At each end of its stroke a slide's carriage, 6.3 kg with its load, needs a soft stop on the end housing. The motor can hold it there with 134 N; fast crashes are prevented by switches.

- Heights are from the rail's underside, lengths from the housing's inner face.
- The carriage meets the stop with a flat metal face, 27 mm wide, from height 35.7 to 44.5, with 6.1 mm holes at ±6.5 and a 3 mm one between, height 40.8. It must halt 6 mm before the housing.
- A belt 15 mm wide runs underneath, its back at 35.7.
- The housing's roof is at 41.6 and rises outward at 1.2°. It has a 3.2 mm hole 2.8 mm in from the face; the roof's underside there is at 38.4.
- Nothing may stand above 45.
- It should go on by hand, without tools or glue.
- Indoors; 6,000 needed yearly.

A soft stop that also snaps into place suits TPU: it cushions, and it lets a barb squeeze through a hole. Moulding makes buffer, pad and peg in one piece.

The buffer is solid, 22 mm wide and 6 mm thick, and starts at height 36.8, 1.1 mm above the belt. Its flat face is roughly 17 by 5.5 mm, and about half of that lies over the carriage's holes, so 134 N presses it with about 3 N/mm². A pad 7 mm long and 1.6 mm thick lies on the roof and carries the peg.

The peg is 3.2 mm thick with a barb 3.9 mm across that catches under the roof. It stands 0.1 mm closer to the buffer than the hole does, so pushing it in draws the buffer against the wall. The mould parts through the peg's middle and opens sideways, so the barb is no undercut. The solid buffer may show a slight sink, which does no harm.

The model, in CadQuery:

```python
"""Bumper."""

import math
import cadquery as cq

HOUSING_H = 42
AXIS_X = 21
DRAFT = 1.2
CORE_DRAFT = 2.5
BLOCK_WALL = 4.5
TOP_WINDOW = (31.5, 38.3)
BUMPER_W, BUMPER_FRONT, BUMPER_PAD_L, BUMPER_PAD_T, BUMPER_R = 22, 6, 7, 1.6, 2.5
BUMPER_LOW_Z, BUMPER_EDGE_R, BUMPER_DRAFT = 36.8, 0.8, 0.6
PEG_X, PEG_D, PEG_PULL, BARB_H, BARB_L = 2.8, 3.2, 0.1, 0.35, 1.4  # a barbed peg through the block's roof draws the bumper against the wall


def slope(degrees):
    return math.tan(math.radians(degrees))


roof = HOUSING_H - AXIS_X * slope(DRAFT)
high, peg_x = roof + BUMPER_PAD_T, PEG_X - PEG_PULL
catch = TOP_WINDOW[1] + (BLOCK_WALL - PEG_X) * slope(2 * CORE_DRAFT)

# Solid buffer in front of the block, and pad on its roof; the mould opens to the sides
buffer = (
    cq.Workplane("XZ")
    .polyline([
        (-BUMPER_FRONT, BUMPER_LOW_Z),
        (0, BUMPER_LOW_Z),
        (0, high),
        (-BUMPER_FRONT, high),
    ])
    .close()
    .extrude(BUMPER_W / 2, taper=BUMPER_DRAFT)
)
pad = (
    cq.Workplane("XZ")
    .polyline([
        (-BUMPER_FRONT, roof - BUMPER_FRONT * slope(DRAFT)),
        (BUMPER_PAD_L, roof + BUMPER_PAD_L * slope(DRAFT)),
        (BUMPER_PAD_L, high),
        (-BUMPER_FRONT, high),
    ])
    .close()
    .extrude(BUMPER_W / 2, taper=BUMPER_DRAFT)
)
half = buffer.union(pad)
half = (
    half.edges()
    .filter(lambda e: abs(e.Center().y) > BUMPER_W / 2 - 0.1 and abs(e.tangentAt(0.5).z) > 0.9 and abs(e.Center().x) > 1)
    .fillet(BUMPER_R)
)
half = (
    half.edges()
    .filter(lambda e: e.BoundingBox().zmin > high - 0.3 and abs(e.Center().y) > 0.1)
    .fillet(BUMPER_EDGE_R)
)
bumper = half.mirror("XZ", union=True)

# Peg on the parting plane, with a barb under the roof of the belt's window
peg = (
    cq.Workplane("XZ", origin=(peg_x, 0, 0))
    .polyline([
        (0, catch - BARB_L),
        (PEG_D / 2 - BARB_H, catch - BARB_L),
        (PEG_D / 2 + BARB_H, catch - 0.2),
        (PEG_D / 2 + BARB_H, catch),
        (PEG_D / 2, catch),
        (PEG_D / 2, roof + BUMPER_PAD_T / 2),
        (0, roof + BUMPER_PAD_T / 2),
    ])
    .close()
    .revolve(360, (0, 0, 0), (0, 1, 0))
)

result = bumper.union(peg)
```
